- Long bottom member of a floor-standing chemical cabinet. One piece must serve at the front and at the rear.
- Datum: x from the cabinet's left side, y back from its front, z up from the floor.
- It joins corner posts at x 40 and 2510 and rests on foot plates at z 115. The next rail above starts at z 275. Between the two stand struts of 40 × 40 × 2 mm tube, with their middles at x 835 and 1650.
- Cross members meet its inner face, at y 42 in front and y 1310 behind. A plinth covers its outer face.
- An M16 levelling stud rises through it at x 1648, at y 22 in front and y 1328 behind.
- At the rear, a 19.05 mm drain pipe crosses it level at x 985, z 140.
- Each 250 kg drum puts 1.78 kN on the front rail, at x 455 and 1215. The feet are at x 22, 1648 and 2528.
- Solvent spills and rinse water may reach it.
- 80 a year.

The drums decide the section. Between the feet, 1.78 kN × 0.43 m gives 0.77 kN·m. Unaided, a 40 × 40 × 2 mm tube would see about 220 MPa, above the usual 210 MPa yield of 304. I stand a 40 × 60 × 2 mm tube on edge, which sees about 130 MPa there even if the frame above gives no help.

It is 304 tube, sawn square to 2,470 mm and drilled. 304 stands the spills and can be TIG-welded to the posts.

The stud's hole is 22 mm, through top and bottom. That leaves 3 mm round an M16 stud, which absorbs the 2 mm by which the rear stud lies off the tube's axis, so the same rail fits both places. The hole takes over half the width of both walls just where the rail bends back over the middle foot. Unaided, it has 0.55 kN·m there on the 3.7 cm³ that are left: about 150 MPa, the most anywhere in the rail, and still under 210 MPa.

The drain's hole is also 22 mm, 1.5 mm clear of the pipe all round. It lies 5 mm below mid-height, where bending stress is low, and costs about 3% of the stiffness. In front it is unused, and the plinth hides it.

The part in OpenSCAD (millimetres):

```openscad
// Base rail, drawn along z from its left end, which is at x 40 in the cabinet; here x runs back and y up, both from the tube's axis.
// When the middle foot is wound up to let the cabinet down on its castors, its stud rises through the rail into the hollow strut above. At the rear, the sump's drain crosses it.

$fn = 96;

WIDTH = 2550;
UNDER = 115;
TUBE = 40;
TUBE_WALL = 2;
TUBE_R = 4;
BASE_H = 60;
SPAN = WIDTH - 2 * TUBE;
BAY = 1630;
GUTTER_X = 985;
GUTTER_Z = 130;
DRAIN_Z = GUTTER_Z + 10;
FOOT_IN = 22;
FOOT_HOLE = 22;

module rounded_rectangle(w, h, r) {
    offset(r = r)
        square([w - 2 * r, h - 2 * r], center = true);
}

// Box section along z
module frame_tube(length, h = TUBE) {
    linear_extrude(height = length)
        difference() {
            rounded_rectangle(TUBE, h, TUBE_R);
            rounded_rectangle(TUBE - 2 * TUBE_WALL, h - 2 * TUBE_WALL, TUBE_R - TUBE_WALL);
        }
}

RAIL_DRAIN = [0, DRAIN_Z - UNDER - BASE_H / 2, GUTTER_X - TUBE];

difference() {
    frame_tube(SPAN, BASE_H);
    translate([0, 0, BAY - FOOT_IN])
        rotate([90, 0, 0])
            cylinder(d = FOOT_HOLE, h = 2 * BASE_H, center = true);
    translate(RAIL_DRAIN)
        rotate([0, 90, 0])
            cylinder(d = FOOT_HOLE, h = 2 * TUBE, center = true);
}
```
